Piston housing of a pneumatic gripper. 600 a year, air up to 8 bar. Origin: centre of the lower joint face, mm.

- Gear case below: M5x14 screws at ±28.5/±18, 3 mm dowels at ±22.5/18.
- Robot plate at z 68: M6 at ±28.5/±15 with 9 mm sleeves, 2.1 deep; M4-plugged air feeds with 7 x 1.1 O-ring seats at -18/16.5 (opening) and 16/17.6 (closing).
- Side frames: M5 through front to back, x ±28.5, z 33.5 and 51.5.
- Piston: oval 47.6 x 31.6, 10 high, stroke 33.6; its 24.7 mm cap stands 1.2 proud.
- Oval cover 48.7 x 32.7, 19.4 high, sealed at z 17; foot 51.6 x 35.6 x 2.
- A 66.5 x 10.2 mm link rises to z 14.
- Right side: M5 valves at y 5.5, z 62.5 (opening) and y -5.5, z 23 (closing).
- Front: 4 mm slot switches at x ±11; M2.5 at x ±22.7, z 2.75.

Pressure, threads and a sliding seal all meet in this block, so I mill it from 7075-T6, hard anodise it and polish the bore last.

An outside of 70 x 45 mm leaves 6.5 mm beside the flats of the 48 x 32 mm bore. The switch slots still leave at least 2 mm behind them. The bore is 63 mm deep: cover 19.4, stroke 33.6, piston 10. A recess of 26 x 2 mm in its roof clears the piston's cap.

Towards the mouth the bore widens in two steps of 0.4 mm a side with gentle ramps, so that each seal is squeezed gradually as it goes in. Both closing inlets lie in shallow flutes, where the piston seal passes their edges without touching.

The tie screws sit in corner pockets 21.5 mm high, enough for a 14 mm screw and its 5 mm head. At these pockets the pressurised wall is thinnest, 1.2 mm. The plate feeds end in orifices of 1.1 and 1 mm, because no throttle valve limits them.

CAD program (build123d, mm):

```python
"""Cylinder."""

from math import acos, atan, cos, degrees, radians, sin, sqrt, tan
from build123d import *

DEPTH = 45
BREAK = 0.3  # chamfer on edges and mouths
PITCH = {2.5: 0.45, 3: 0.5, 4: 0.7, 5: 0.8, 6: 1}
TIE_X, TIE_Y = 28.5, 18  # M5 screws that tie the cylinder to the gear case; an angle key tightens them under the closed roofs of their pockets
DOWEL_D = 3
DOWEL_X = 22.5
DOWEL_SEAT = 3
SLEEVE_D = 9
SLEEVE_SEAT = 2.1
CYL_W, CYL_H = 70, 68
BORE_L, BORE_W, BORE_H = 48, 32, 63  # Ra 0.4
BORE_STEP, RAMP_L = 0.4, 1.5  # mouth, cover's seat and bore narrow by a step each, so that each seal meets its own 15 degree ramp
FLANGE_T = 5.5
POCKET_X, POCKET_Y, POCKET_TOP, POCKET_R, POCKET_FILLET = 19.5, 12.5, 27, 3.5, 1.5
CROSS_D, CROSS_Z, CROSS_SEATS = 5.5, (33.5, 51.5), ((11, 2.2), (9, 4))  # diameter and depth of each step
C_SLOT_X, C_SLOT_L, C_SLOT_MOUTH, C_SLOT_D, C_SLOT_IN, C_SLOT_FLOOR = 11, 48.5, 3.6, 4.4, 2.5, 3.5  # C-slots for 4 mm magnetic switches
MOUNT_Y, MOUNT_THREAD, MOUNT_DRILL = 15, 10.4, 12  # M6 in the mounting face
PORTS = ((5.5, 62.5), (-5.5, 23))  # y and z of the M5 ports that open and close
PASSAGES = [(y, z + shift) for (y, z), shift in zip(PORTS, (0.5, -0.5))]  # both lie beyond the piston seal's travel
PORT_THREAD, PORT_DRILL, PASSAGE_D, PASSAGE_L = 6, 8, 2.5, 15
FEED_OPEN, FEED_CLOSE = (-18, 16.5), (16, 17.6)  # M4 ports for feed through the mounting face
FEED_SEAT_D = 7
FEED_SEAT = 1.1
FEED_THREAD = 7
FEED_DRILLS = (9, 47)
CROSS_FEED_L, FEED_BALL_D, FEED_BALL_SEAT_D = 11, 3, 2.92  # joins each feed hole to the bore; a pressed ball shuts it in the back
CROSS_FEEDS = ((*FEED_OPEN, BORE_H - 0.7), (*FEED_CLOSE, PASSAGES[1][1]))  # where they meet the feed holes
ORIFICES = (1.1, 1)  # these feeds bypass the throttle valves, so their last stretch sets the stroke time
FLUTE_D, FLUTE_TOP = 12, 23  # both closing inlets lie in shallow flutes, where the piston seal passes without touching them
CAP_ROOM_D, CAP_ROOM_H = 26, 2  # room for the damper cap in the bore's roof
RELIEF_L, RELIEF_W, RELIEF_R, RELIEF_H = 67.6, 20, 4.5, 14.4  # room for the link's top
PIVOT_X = 28
FOOT_H = 2
FOOT_OUT = 1.8
PISTON_H = 10
CRANK_R = 15  # upright with the jaws parallel
WEDGE = 10.4
TRACK_BEND = 7.8
BEND_PLAY = 0.2
OVERCLOSE, STEADY, OPENING = 3, 7, 90  # jaw angles: past parallel, end of the wedge, fully open
POSE = -1.5
BRACKET_Z = -0.5
BRACKET_SCREW_X = 22.7
BRACKET_PITCH = 6.5
BRACKET_THREAD, BRACKET_DRILL = 6.2, 7.3
UP = (Align.CENTER, Align.CENTER, Align.MIN)
DOWN = (Align.CENTER, Align.CENTER, Align.MAX)
SIDES = (1, -1)


def crank_pin(jaw):
    """The right roller at this jaw angle: x from the centre line, z from the pivots."""
    return PIVOT_X - CRANK_R * sin(radians(jaw)), CRANK_R * cos(radians(jaw))


def heading(angle):
    return Vector(cos(radians(angle)), sin(radians(angle)))


WEDGE_WAY, WEDGE_NORMAL = heading(WEDGE + 90), heading(WEDGE)
WEDGE_FOOT = Vector(crank_pin(-OVERCLOSE)[0], 0)
WEDGE_HEAD = WEDGE_FOOT + WEDGE_WAY * ((crank_pin(STEADY)[0] - WEDGE_FOOT.X) / WEDGE_WAY.X)
BEND_CENTRE = WEDGE_HEAD - WEDGE_NORMAL * TRACK_BEND


def link_height(jaw, play=0):
    """Height of the link above the pivots at this jaw angle, with so much of the bend's play taken up."""
    x, z = crank_pin(jaw)
    if x >= WEDGE_HEAD.X:
        return z - (WEDGE_FOOT.X - x) / tan(radians(WEDGE))
    return z - BEND_CENTRE.Y - sqrt((TRACK_BEND + play) ** 2 - (x - BEND_CENTRE.X) ** 2)


SHUT, RELEASED, OPEN = (link_height(*place) - link_height(POSE) for place in ((-OVERCLOSE, 0), (STEADY, 0), (OPENING, BEND_PLAY)))
STROKE = SHUT - OPEN
GLAND_H = BORE_H - PISTON_H - STROKE  # the piston lands on the cover


def four(x, y):
    return [(i * x, j * y) for i, j in ((1, 1), (-1, 1), (-1, -1), (1, -1))]


def flute_at(angle):
    """The axis of the flute that lies so far round the bore's right end."""
    return tuple(Vector(BORE_END, 0) + heading(angle) * (BORE_W / 2 + FLUTE_DEPTH - FLUTE_D / 2))[:2]


TIES = four(TIE_X, TIE_Y)
MOUNTS = four(TIE_X, MOUNT_Y)
CROSS_HOLES = [(s * TIE_X, z) for s in SIDES for z in CROSS_Z]
DOWELS = [(s * DOWEL_X, TIE_Y) for s in SIDES]
RAMPS = ((2 * BORE_STEP, RELIEF_H), (BORE_STEP, GLAND_H))  # how much wider than the bore, and the height at which each starts
BORE_END, FLUTE_DEPTH = (BORE_L - BORE_W) / 2, BORE_STEP - 0.02
FLUTES = [flute_at(90 - degrees(acos(2 * PORTS[1][0] / BORE_W))), flute_at(degrees(acos(2 * (FEED_CLOSE[0] - BORE_END) / BORE_W)))]


def mouths(points, out):
    """Places for holes that open toward out."""
    return Locations(*[Plane(origin=p, z_dir=out) for p in points])


def level(points, z):
    return [(x, y, z) for x, y in points]


def sunk(d, depth, lead=0):
    """A flat-bottomed hole under each current place, with a chamfered mouth if lead is given."""
    Cylinder(d / 2, depth, align=DOWN, mode=Mode.SUBTRACT)
    if lead:
        Cone(d / 2, d / 2 + lead, lead, align=DOWN, mode=Mode.SUBTRACT)


def tapped(size, thread, drilled):
    sunk(size - PITCH[size], drilled)
    sunk(size, thread)


def drill_point(d, angle=118):
    Cone(0.05, d / 2, d / 2 / tan(radians(angle / 2)), align=DOWN, mode=Mode.SUBTRACT)


def oval(grow=0, z=0):
    """The bore's outline, grown by so much all round."""
    with BuildSketch(Plane.XY.offset(z)) as outline:
        SlotOverall(BORE_L + 2 * grow, BORE_W + 2 * grow)
    return outline.sketch


def end_edges(part, axis):
    """The outer edges of the two end faces along an axis."""
    flats = part.faces().filter_by(axis).sort_by(axis)
    return flats[0].outer_wire().edges() + flats[-1].outer_wire().edges()


def corner_pocket():
    """The room for the tie screw at the cylinder's front right corner."""
    with BuildPart() as pocket:
        with BuildSketch(Plane.XZ.offset(POCKET_Y)):
            with Locations((POCKET_X, FLANGE_T)):
                RectangleRounded(CYL_W / 2, POCKET_TOP - FLANGE_T, POCKET_R, align=Align.MIN)
        extrude(amount=DEPTH / 2 - POCKET_Y - BREAK)
        fillet(pocket.faces().sort_by(Axis.Y)[-1].edges(), POCKET_FILLET)
        extrude(pocket.faces().sort_by(Axis.Y)[0], BREAK, taper=-45)
    return pocket.part


def slot_mouths():
    with BuildSketch(Plane.XZ.offset(DEPTH / 2)) as slots:
        with Locations([(s * C_SLOT_X, CYL_H) for s in SIDES]):
            SlotOverall(2 * C_SLOT_L, C_SLOT_MOUTH, rotation=90)
    return slots.sketch


pockets = [corner_pocket()]
for plane in (Plane.XZ, Plane.YZ):
    pockets += [p.mirror(plane) for p in pockets]
with BuildPart() as cylinder:
    Box(CYL_W, DEPTH, CYL_H, align=UP)
    chamfer(end_edges(cylinder, Axis.Z), BREAK)
    add(pockets, mode=Mode.SUBTRACT)
    extrude(oval(), BORE_H, mode=Mode.SUBTRACT)
    with mouths([(0, 0, BORE_H)], (0, 0, -1)):
        sunk(CAP_ROOM_D, CAP_ROOM_H)
    for wider, start in RAMPS:
        extrude(oval(wider), start, mode=Mode.SUBTRACT)
        extrude(oval(wider, start), RAMP_L, taper=degrees(atan(BORE_STEP / RAMP_L)), mode=Mode.SUBTRACT)
    with Locations(level(FLUTES, FLUTE_TOP)):
        Cylinder(FLUTE_D / 2, FLUTE_TOP, align=DOWN, rotation=(0, 0, 180), mode=Mode.SUBTRACT)
        Sphere(FLUTE_D / 2, rotation=(0, 0, 180), mode=Mode.SUBTRACT)
    extrude(oval(FOOT_OUT + 0.1), FOOT_H, mode=Mode.SUBTRACT)
    with BuildSketch():
        RectangleRounded(RELIEF_L, RELIEF_W, RELIEF_R)
    extrude(amount=RELIEF_H, mode=Mode.SUBTRACT)
    with BuildSketch(Plane.XY.offset(CYL_H)):  # sensor slots
        with Locations([(s * C_SLOT_X, C_SLOT_IN - DEPTH / 2) for s in SIDES]):
            Circle(C_SLOT_D / 2)
    extrude(amount=C_SLOT_D / 2 - C_SLOT_L, mode=Mode.SUBTRACT)
    extrude(slot_mouths(), -C_SLOT_FLOOR, mode=Mode.SUBTRACT)
    with Locations(level(MOUNTS, CYL_H)):
        tapped(6, MOUNT_THREAD, MOUNT_DRILL)
        sunk(SLEEVE_D, SLEEVE_SEAT)
    with Locations(level(MOUNTS, CYL_H - MOUNT_DRILL)):
        drill_point(6 - PITCH[6], 140)
    with BuildSketch(Plane.XZ):  # holes for mounting by the front or the back
        with Locations(CROSS_HOLES):
            Circle(CROSS_D / 2)
    extrude(amount=DEPTH, both=True, mode=Mode.SUBTRACT)
    for face in SIDES:
        with mouths([(x, face * DEPTH / 2, z) for x, z in CROSS_HOLES], (0, face, 0)):
            for d, depth in CROSS_SEATS:
                sunk(d, depth)
    with mouths(level(TIES, 0), (0, 0, -1)):
        sunk(5.5, FLANGE_T)
    with mouths(level(DOWELS, 0), (0, 0, -1)):
        sunk(DOWEL_D - 0.2, DOWEL_SEAT + 0.6)
        sunk(DOWEL_D + 0.02, DOWEL_SEAT, BREAK)
    with mouths([(CYL_W / 2, y, z) for y, z in PORTS], (1, 0, 0)):
        tapped(5, PORT_THREAD, PORT_DRILL)
    with mouths([(CYL_W / 2, y, z) for y, z in PASSAGES], (1, 0, 0)):
        sunk(PASSAGE_D, PASSAGE_L)
    with mouths([(CYL_W / 2 - PASSAGE_L, *PASSAGES[0])], (1, 0, 0)):
        drill_point(PASSAGE_D, 140)
    for feed, drilled in zip((FEED_OPEN, FEED_CLOSE), FEED_DRILLS):
        with Locations((*feed, CYL_H)):
            tapped(4, FEED_THREAD, drilled)
            sunk(FEED_SEAT_D, FEED_SEAT)
    with Locations((*FEED_CLOSE, CYL_H - FEED_DRILLS[1])):
        drill_point(4 - PITCH[4])
    for (x, y, z), orifice in zip(CROSS_FEEDS, ORIFICES):
        with mouths([(x, DEPTH / 2, z)], (0, 1, 0)):
            CounterBoreHole(PASSAGE_D / 2, FEED_BALL_SEAT_D / 2, FEED_BALL_D, DEPTH / 2 - y)
            sunk(orifice, CROSS_FEED_L)
    with mouths([(s * BRACKET_SCREW_X, -DEPTH / 2, BRACKET_Z + BRACKET_PITCH / 2) for s in SIDES], (0, -1, 0)):
        tapped(2.5, BRACKET_THREAD, BRACKET_DRILL)

result = cylinder.part
```
